We need the small gear that turns a robot's tool drive through 90 degrees inside its oil-filled wrist. Measure everything from the point where the two shaft axes cross.

It sits on a ground 8 mm shaft that ends 14 mm from that point. Behind it a bronze bush has its face at 24.5 mm. A shim ring, 8 x 14 mm and nominally 0.5 thick, goes between them, and the shaft needs 0.02 mm of end play. The mating wheel has 24 straight teeth of module 1.5, 20 degree pressure angle and 4.5 mm face. Its teeth rise 0.8 module above the pitch cone and are thinned by 0.225 mm, and by another 0.01 mm for backlash. The ratio is 2 to 1.

Peak torque is 1.1 N m in both directions, at up to 1,220 rpm. We build 1,500 a year.

A 2 to 1 ratio against 24 teeth gives 12 teeth. At the middle of the face the pitch radius is 8 mm, so 1.1 N m makes about 140 N on a tooth. The load reverses and the small gear wears first, so I use 16MnCr5, case-hardened after cutting.

The blank is turned, the teeth are milled and the bore is ground last. The teeth are stubbed to 0.8 module to match the wheel, and thickened by the 0.225 mm that the wheel gives up, less 0.01 mm for backlash: 0.215 mm. That strengthens the weaker member of the pair.

The bore is 7.98 mm, a 0.02 mm press on the shaft. A 2 mm key would leave less than 1 mm of metal over it: at the small end there is just under 2 mm between bore and tooth root. A 14 mm hub runs back to 23.98 mm, which leaves room for the shim and the end play and gives the shim a full face.

The model, in FreeCAD:

```python
"""Axis 6 bevel pinion."""

import math
import FreeCAD as App
import Part
from FreeCAD import Vector


class Bevel:
    """A straight bevel gear under its apex; back and hub_end are measured from the apex, and thick widens the teeth, times the module."""
    def __init__(self, module, count, mate, face, bore, back, hub=0, hub_end=0, thick=0):
        self.module = module
        self.count = count
        self.mate = mate
        self.face = face
        self.bore = bore
        self.back = back
        self.hub = hub
        self.hub_end = hub_end
        self.thick = thick


def polar(radius, angle):
    return Vector(radius * math.cos(math.radians(angle)), radius * math.sin(math.radians(angle)), 0)


PRESS = 0.04  # shaft over hole; half of it up to 10 mm
BACKLASH = 0.005  # off each flank of a bevel tooth, in a mesh that has been set
PRESSURE_ANGLE = 20
SHIM = 0.5  # picked from 0.1 to 1 in steps of 0.05, to set each preload, end play and mesh
END_PLAY = 0.02  # of the inner shaft, between its pinion and its pulley
BEVEL_TIP, BEVEL_ROOT = 0.8, 1.05  # stub teeth, times the module


def section(points):
    """A face in the XZ plane through (x, z)."""
    corners = [Vector(x, 0, z) for x, z in points]
    return Part.Face(Part.makePolygon(corners + corners[:1]))


def flank(module, count, shift, thinning, low=1.25, high=1.05):
    """(radius, half the tooth's angle) from root to tip of an involute tooth; low and high are its dedendum and addendum, times the module."""
    angle = math.radians(PRESSURE_ANGLE)
    pitch = module * count / 2
    base, root, tip = pitch * math.cos(angle), pitch - module * (low - shift), pitch + module * (high + shift)
    half = (module * (math.pi / 2 + 2 * shift * math.tan(angle)) - thinning) / (2 * pitch) + math.tan(angle) - angle
    start = max(base, root)
    radii = ([root] if root < start else []) + [start + part * (tip - start) for part in (0, 0.13, 0.33, 0.65, 1)]
    return [(r, math.degrees(half - math.tan(a) + a)) for r in radii for a in [math.acos(min(1, base / r))]]


def tooth_gap(module, count, shift, thinning, *depths):
    """The gap between two teeth, centred on +x."""
    left = [polar(r, 180 / count - half) for r, half in flank(module, count, shift, thinning, *depths)]
    right = [Vector(p.x, -p.y, 0) for p in left]
    bottom = Part.LineSegment(right[0], left[0]).toShape()
    top = Part.Arc(left[-1], Vector(left[-1].x + module / 2, 0, 0), right[-1]).toShape()
    sides = []
    for side in (left, right):
        curve = Part.BSplineCurve()
        curve.interpolate(side[-5:])
        foot = [Part.LineSegment(side[0], side[1]).toShape()] if len(side) > 5 else []
        sides.append(foot + [curve.toShape()])
    return Part.Wire([bottom] + sides[0] + [top] + sides[1][::-1])


def bevel_cones(gear):
    """The pitch cone's angle, the heel's tip and root as (radius, z), and the toe's share of their distance from the apex."""
    cone, pitch = math.atan2(gear.count, gear.mate), gear.module * gear.count / 2
    tip, root = ((pitch + h * gear.module * math.cos(cone), h * gear.module * math.sin(cone) - pitch / math.tan(cone)) for h in (BEVEL_TIP, -BEVEL_ROOT - 0.1))
    return cone, tip, root, 1 - gear.face * math.sin(cone) / pitch


def bevel_blank(gear):
    """(radius, z) round the blank, from the bore at the toe to the bore at the back."""
    _, tip, root, toe = bevel_cones(gear)
    hub = [(gear.hub / 2, -gear.back), (gear.hub / 2, -gear.hub_end)] if gear.hub else []
    front = round(toe * root[1], 1)
    return [(gear.bore / 2, front), (toe * root[0], front), (toe * tip[0], toe * tip[1]), tip, (tip[0], -gear.back), *hub, (gear.bore / 2, -max(gear.back, gear.hub_end))]


def bevel_gap(gear):
    """The gap at the heel, centred on +x: that of the spur gear on the back cone."""
    cone, pitch = bevel_cones(gear)[0], gear.module * gear.count / 2
    sin, cos = math.sin(cone), math.cos(cone)
    wire = tooth_gap(gear.module, gear.count / cos, 0, 2 * BACKLASH - gear.thick * gear.module, BEVEL_ROOT, BEVEL_TIP + 0.1)
    back_cone = App.Placement(Vector(0, 0, -pitch / (sin * cos)), App.Rotation(Vector(0, 1, 0), -math.degrees(cone)))
    return wire.transformed(back_cone.toMatrix())


gear = Bevel(1.5, 12, 24, 4.5, 8 - PRESS / 2, 19, 14, 24.5 - SHIM - END_PLAY, 0.15)

ends = []
for f in (bevel_cones(gear)[3] - 0.1, 1.25):
    end = bevel_gap(gear)
    end.scale(f, Vector(0, 0, 0))
    ends.append(end)
gap = Part.makeLoft(ends, True, True)

axis = Vector(0, 0, 1)
blank = section(bevel_blank(gear)).revolve(Vector(0, 0, 0), axis, 360)
blank.rotate(Vector(0, 0, 0), axis, 180 / gear.count)  # the seam falls in a gap, not on a tooth
gaps = [gap.rotated(Vector(0, 0, 0), axis, (2 * i + 1) * 180 / gear.count) for i in range(gear.count)]

result = blank.cut(gaps)
Part.show(result)
```
